The cup joins magnet, hub and blades in a fan rotor that turns at 17,500 rpm. Put the datum at the centre of its closed end's outer face, with z towards the open end.

Inside it holds a glued magnet ring, 29.55 mm outside, 26.7 mm inside and 16 mm long, starting at z 5.5. The ring has four poles of about 92 µWb, and the cup must return their flux. It should also centre and seat the ring. A bush with a 6 mm spigot is riveted at the middle, with a 9 mm flange inside. A plastic wheel with a 35 mm hub is moulded over the outside and needs a grip at radius 9.8. It leaves the middle 17 mm of the closed end open.

The coils inside need cooling air. A fixed collar, 11.3 to 13.1 mm across, stands at z 2.2 and must stop the cup after 1 mm of travel. A fixed wall starts at z 24. Leave a place for 1.5 g mm of balancing putty near the open end. 500,000 a year.

Flux decides the material and the wall. Half a pole, 46 µWb, turns through the side. Even spread over the full height, a 1.2 mm wall carries 1.7 T, and 1 mm would reach 2 T. So the cup is drawn from 1.2 mm DC01 steel and zinc plated.

It is 32 mm across and 22.8 mm high, so it still clears the fixed wall after 1 mm of travel. The 29.6 mm bore leaves a thin film for glue. A cone with rounded bends joins the floor, flat to about 22 mm, to the wall, and the magnet's edge seats where the bore begins to narrow, which centres it. Inside bends of 2.5 mm suit drawing.

The rim stands 1.3 mm past the magnet and holds putty in against the spin.

The holes are pierced after drawing: 6 mm for the bush, four of 2 mm at radius 9.8 for plastic keys, and eight of 2.5 mm at radius 6.5 for air. The floor left between those eight meets the collar.

The model, in CadQuery:

```python
"""Rotor cup."""

from math import atan2, tan
import cadquery as cq

PUTTY_LEDGE = 1.3  # second balancing plane, for 1.5 g mm: the cup's rim stands past the magnet and holds the putty in
KEYS = 4
KEY_R = 9.8
KEY_D = 2
CUP_D, CUP_T, CUP_FLAT_D, CUP_CONE, CUP_BEND, CUP_Z = 32, 1.2, 26, 5, 2.5, 4  # the wall returns the magnet's flux at 1.7 T
VENTS, VENT_R, VENT_D = 8, 6.5, 2.5
MAGNET_L = 16
BUSH_D = 6
SHEET, SHEETS, STACK_Z = 0.35, 37, 11  # the motor's iron core, on whose middle the magnet is centred; STACK_Z and CUP_Z are heights in the fan
STACK_END = STACK_Z + SHEETS * SHEET
STACK_MIDDLE = (STACK_Z + STACK_END) / 2
MAGNET_Z = STACK_MIDDLE - MAGNET_L / 2
CUP_END = MAGNET_Z + MAGNET_L + PUTTY_LEDGE


def cup_form(inset, length=CUP_END - CUP_Z):
    """The solid within the cup's outer face (inset 0) or its inner face (inset one thickness)."""
    cone = atan2(CUP_CONE, (CUP_D - CUP_FLAT_D) / 2)
    corner, wall = CUP_FLAT_D / 2 - inset * tan(cone / 2), CUP_D / 2 - inset
    section = (
        cq.Sketch()
        .polygon([
            (0, inset),
            (corner, inset),
            (wall, inset + (wall - corner) * tan(cone)),
            (wall, length),
            (0, length),
            (0, inset),
        ])
        .vertices("not (<X or >Y)")
        .fillet(CUP_BEND + CUP_T - inset)
    )
    return cq.Workplane("XZ").placeSketch(section).revolve(360, (0, 0, 0), (0, 1, 0))


def make_rotor_cup():
    holes = (
        cq.Workplane("XY")
        .circle(BUSH_D / 2)
        .polarArray(VENT_R, 180 / VENTS, 360, VENTS)
        .circle(VENT_D / 2)
        .polarArray(KEY_R, 0, 360, KEYS)
        .circle(KEY_D / 2)
        .extrude(CUP_T)
    )
    return cup_form(0).cut(cup_form(CUP_T)).cut(holes)


result = make_rotor_cup()
```
